Each front wheel of a greenhouse trolley turns on a short fixed axle, and this block hangs that axle under a frame rail. The rail is 40 mm wide, with two T-slots for M5 nuts in its underside, 10 mm either side of its middle; the axle crosses below at right angles, its centre 65 mm under the rail. Its 20 mm shank is clamped over a length of 40 mm, flush with the rail's sides, between a 26 mm collar outside and a 30 mm washer inside, and the wheel pushes up with as much as 300 N, 155 mm outboard of the rail's middle. Drip and damp are constant. The yearly need is 40.

The wheel's load tips the block about the rail's outer edge, so the screws matter most. Two ears, 11 mm thick, spread four M5 holes 60 mm along the rail and 20 mm across it. If the inner pair took everything, each screw would see 300 x 135 / 30 / 2 = 675 N.

The block is milled from 6061-T6 and anodised. A window between axle and rail saves weight and leaves two legs of 7 x 40 mm. They bear 300 N x 155 mm = 46.5 N m at about 12 MPa, because their 40 mm depth lies in the direction of bending. The window starts 18 mm above the axle's centre, clear of the 15 mm radius that the washer needs. Its corners and those under the ears are 7.5 mm, for a 15 mm cutter.

CAD program (build123d, mm):

```python
"""Stub block. Its origin lies on the axle's centre line, at the block's inner face; y points up to the rail, z outboard along the axle."""

from functools import cache
from build123d import *

CELL = 20
PROFILE = 2 * CELL
CROSS_Z = 160
FRAME_TOP = CROSS_Z + CELL  # the rail's underside, above the ground
TYRE_D = 230
AXLE_Z = TYRE_D / 2
AXLE_D = 20
STUB_EAR_T, STUB_HOLE_Y = 11, 30
CLEAR = {1.6: 1.8, 2.5: 2.9, 3: 3.4, 4: 4.5, 5: 5.5, 6: 6.6, 8: 9, 10: 11}
Y = Vector(0, 1, 0)
Z = Vector(0, 0, 1)
CUT = Mode.SUBTRACT
BOTH = (-1, 1)
ON_BASE = (Align.CENTER, Align.CENTER, Align.MIN)


def aim(point, up, along=None):
    """A place at point whose z points up, and whose x points along."""
    return Location(Plane(origin=point, z_dir=up, x_dir=along))


def slab(x0, x1, y0, y1, z0, z1, mode=Mode.ADD, radius=0):
    """A box between limits, its upright edges rounded by radius."""
    extrude(outline([(x0, y0), (x1, y0), (x1, y1), (x0, y1)], Plane.XY.offset(min(z0, z1)), radius), abs(z1 - z0), dir=Z, mode=mode)


def outline(points, plane=Plane.XY, radius=0):
    with BuildSketch(plane) as sketch:
        with BuildLine():
            Polyline(*points, close=True)
        make_face()
        if radius:
            fillet(sketch.vertices(), radius)
    return sketch.sketch


def turned(profile, mode=Mode.ADD):
    """Revolves a profile of (diameter, z) points."""
    revolve(outline([(d / 2, z) for d, z in profile], Plane.XZ), Axis.Z, mode=mode)


def bore(d, depth, points, way=-Z, mode=CUT):
    with Locations(*[aim(p, way) for p in points]):
        Cylinder(d / 2, depth, align=ON_BASE, mode=mode)


STUB_RISE = FRAME_TOP - AXLE_Z
STUB_HOLES = [(s * STUB_HOLE_Y, STUB_RISE - STUB_EAR_T, z) for s in BOTH for z in (10, 30)]


@cache
def make_stub_block():
    ear = STUB_RISE - STUB_EAR_T
    with BuildPart() as block:
        with BuildSketch() as side:
            Polygon((-18, -24), (18, -24), (18, ear), (40, ear), (40, STUB_RISE), (-40, STUB_RISE), (-40, ear), (-18, ear), align=None)
            fillet(side.vertices().group_by(Axis.Y)[0], 14)
            fillet([v for v in side.vertices() if abs(v.X) < 20 and abs(v.Y - ear) < 0.1], 7.5)
        extrude(amount=PROFILE)
        turned([(0, 0), (AXLE_D + 1, 0), (AXLE_D, 0.5), (AXLE_D, PROFILE - 0.5), (AXLE_D + 1, PROFILE), (0, PROFILE)], CUT)
        bore(CLEAR[5], STUB_EAR_T, STUB_HOLES, Y)
        slab(-11, 11, 18, STUB_RISE - 12, 0, PROFILE, CUT, 7.5)
    return block.part


result = make_stub_block()
```
